Seven contacts sit loose in the back of a charging connector, and this plate keeps them there when the car's pins push in, with up to 100 N in all. Seen along the connector's axis, from its centre, five contacts lie at (0, 0), (±16, 0) and (±8, -13.9), with shoulders 8.5 and crimp barrels 5.4 across, and two at (±8, 11.2), with shoulders 5.4 and barrels 3. All but the one at (-8, 11.2) already have their wires, 4.8 and 2.3 across, crimped on, and these lead to a long cable. It is fixed to the connector body by 2.9 mm screws at (±18.5, 11.5) and (0, -22.5), inside an opening 55.6 across. Annual need: 4,000.

The wires are crimped before the plate goes on, so closed holes alone would not do. Each hole has a slot running outward to the edge, 5 or 2.6 wide. The wires slip in from the side, and the plate then slides forward over the barrels.

Those barrels, at 5.4 and 3 mm, are wider than the slots and cannot leave sideways. The holes are 0.3 larger than the barrels, and the plate's face catches the shoulders round them.

It is a disc 54 across and 2.5 thick, with a flat at y = 20, which fits the opening with at least 0.8 to spare. Glass-filled nylon insulates between the phases and stays stiff although the slots cut into the disc. All openings run straight through, so a simple two-part mould makes it without slides; the rim has 1 degree of draft. Three 3.2 holes take the screws.

The model, in OpenSCAD:

```openscad
// Retainer. Its slots take the cores from the side, once they are crimped; then it slides over the barrels.

$fn = 96;
eps = 0.01;

M3_CLEAR = 3.2;
EARTH = [[0, 0]];  // PE
POWER = [[-16, 0], [16, 0], [-8, -13.9], [8, -13.9]];  // L1, N, L2, L3
SIGNAL = [[8, 11.2], [-8, 11.2]];  // CP, PP
POWER_SOCKET = [5.4, 5];  // barrel, slot
SIGNAL_SOCKET = [3, 2.6];
CONTACTS = [[EARTH, POWER_SOCKET], [POWER, POWER_SOCKET], [SIGNAL, SIGNAL_SOCKET]];
RETAINER_R = 27;
RETAINER_FLAT = 20;
RETAINER_T = 2.5;
RETAINER_SCREWS = [[-18.5, 11.5], [18.5, 11.5], [0, -22.5]];
RETAINER_TAPER = 1;


// The Type 2 outline: a circle with a flat on top.
module keyed(r, flat, t, taper) {
    difference() {
        cylinder(r1 = r, r2 = r - t * tan(taper), h = t, $fn = 240);
        translate([0, flat, 0])
            rotate([taper, 0, 0])
                translate([-r, 0, -1])
                    cube([2 * r, r, t + 2]);
    }
}


// Through holes in a wall, of one diameter, at their places.
module holes(deep, d, places) {
    for (p = places)
        translate([p[0], p[1], -eps])
            cylinder(d = d, h = deep + 2 * eps);
}


// Slots from the contacts outwards, through the rim.
module slots(deep, width, places) {
    for (p = places)
        translate([p[0], p[1], -eps])
            rotate([0, 0, atan2(-p[0], p[1])])
                translate([-width / 2, 0, 0])
                    cube([width, RETAINER_R, deep + 2 * eps]);
}


difference() {
    keyed(RETAINER_R, RETAINER_FLAT, RETAINER_T, RETAINER_TAPER);
    holes(RETAINER_T, M3_CLEAR, RETAINER_SCREWS);
    for (contact = CONTACTS) {
        places = contact[0];
        size = contact[1];
        holes(RETAINER_T, size[0] + 0.3, places);
        slots(RETAINER_T, size[1], places);
    }
}
```
